- Leads a fan's air round an upright servo motor on a robot's turret, and carries the fan.
- Datum: above the middle of the motor pad's outer side, level with the motor's seat. The pad is 200 mm wide and 30 mm thick, and its outer edge lies 2 mm below the seat; two M6 threads lie 15 mm below the datum, 45 mm to each side.
- The motor is 180 mm square and 290 mm tall, and its axis is 100 mm behind the datum.
- Its power socket, 34 mm thick, points outward at height 225 mm and ends 10 mm in front of the pad's side. The encoder's socket, 25 mm thick, points the same way at height 272 mm, and its plug needs room too.
- Fan: 150 mm square, 0.75 kg, duct 140 mm, four M4 screws on a 125 mm square.
- Dusty packing hall, constant vibration.
- 300 a year.

A channel open at the back does the whole job: its web carries the fan and its sides keep the air along the motor. It is laser-cut from 2 mm DC01, folded twice and painted. At 300 a year that needs no tool of its own.

The inside is 204 mm wide, so it slips over the 200 mm pad with 2 mm to spare on each side and leaves at least 12 mm for air beside the motor. The sides run back 150 mm, past the motor's axis.

The fan sits low, centred 85 mm above the pad, over a 138 mm hole. That leaves the web free higher up for a window of 64 × 110 mm, from 190 to 300 mm, through which the power socket and both plugs pass. Two 6.6 mm holes meet the pad's threads, and four of 4.5 mm take the fan's screws.

CAD program (FreeCAD, mm):

```python
"""Motor shroud. The origin is the datum: x runs across, y up and z outward."""

import math
import FreeCAD as App
import Part
from FreeCAD import Vector


def outline(corners):
    """A face through corners (u, v) or (u, v, radius)."""
    points = [Vector(c[0], c[1], 0) for c in corners]
    arcs = []
    for k, corner in enumerate(corners):
        tip = points[k]
        come = (tip - points[k - 1]).normalize()
        go = (points[(k + 1) % len(points)] - tip).normalize()
        turn = come.getAngle(go)
        inward = (go - come).normalize()
        radius = corner[2] if len(corner) > 2 else 0
        leg, rise = radius * math.tan(turn / 2), radius / math.cos(turn / 2) - radius
        arcs.append((radius, tip - come * leg, tip + inward * rise, tip + go * leg))
    edges = []
    for arc, following in zip(arcs, arcs[1:] + arcs[:1]):
        radius, start, middle, end = arc
        if radius:
            edges.append(Part.Arc(start, middle, end).toShape())
        edges.append(Part.LineSegment(end, following[1]).toShape())
    return Part.Face(Part.Wire(edges))


def web(corners, y0, y1):
    """A plate whose outline lies in x and z, from y0 to y1."""
    face = outline(corners)
    face.rotate(Vector(0, 0, 0), Vector(1, 0, 0), 90)
    face.translate(Vector(0, y0, 0))
    return face.extrude(Vector(0, y1 - y0, 0))


def deck(corners, z0, z1):
    """A plate whose outline lies in x and y, from z0 to z1."""
    face = outline(corners)
    face.translate(Vector(0, 0, z0))
    return face.extrude(Vector(0, 0, z1 - z0))


def oblong(u0, u1, v0, v1, radius=0):
    return [(u0, v0, radius), (u1, v0, radius), (u1, v1, radius), (u0, v1, radius)]


S_PAD_HALF = 100


def four(across, high, at=(0, 0)):
    return [(at[0] + i * across / 2, at[1] + j * high / 2) for i, j in ((-1, -1), (1, -1), (1, 1), (-1, 1))]


SHROUD_THICK, SHROUD_RADIUS, SHROUD_HALF, SHROUD_DEPTH, SHROUD_LOW, SHROUD_HIGH = 2, 3, S_PAD_HALF + 4, 150, -28, 345
FAN_AT = (0, 85)
FAN_SCREWS = 125
SHROUD_HOLES = [(*FAN_AT, 138), (-45, -15, 6.6), (45, -15, 6.6), *[(*p, 4.5) for p in four(FAN_SCREWS, FAN_SCREWS, FAN_AT)]]
SHROUD_WINDOW = oblong(-32, 32, 190, 300, 8)

t, r, w = SHROUD_THICK, SHROUD_RADIUS, SHROUD_HALF
shroud = web([(-w, -SHROUD_DEPTH), (-w, t, r + t), (w, t, r + t), (w, -SHROUD_DEPTH), (w - t, -SHROUD_DEPTH), (w - t, 0, r), (t - w, 0, r), (t - w, -SHROUD_DEPTH)], SHROUD_LOW, SHROUD_HIGH)
shroud = shroud.cut(deck(SHROUD_WINDOW, -1, t + 1))
for x, y, d in SHROUD_HOLES:
    shroud = shroud.cut(Part.makeCylinder(d / 2, t + 2, Vector(x, y, -1)))

result = shroud
Part.show(result)
```
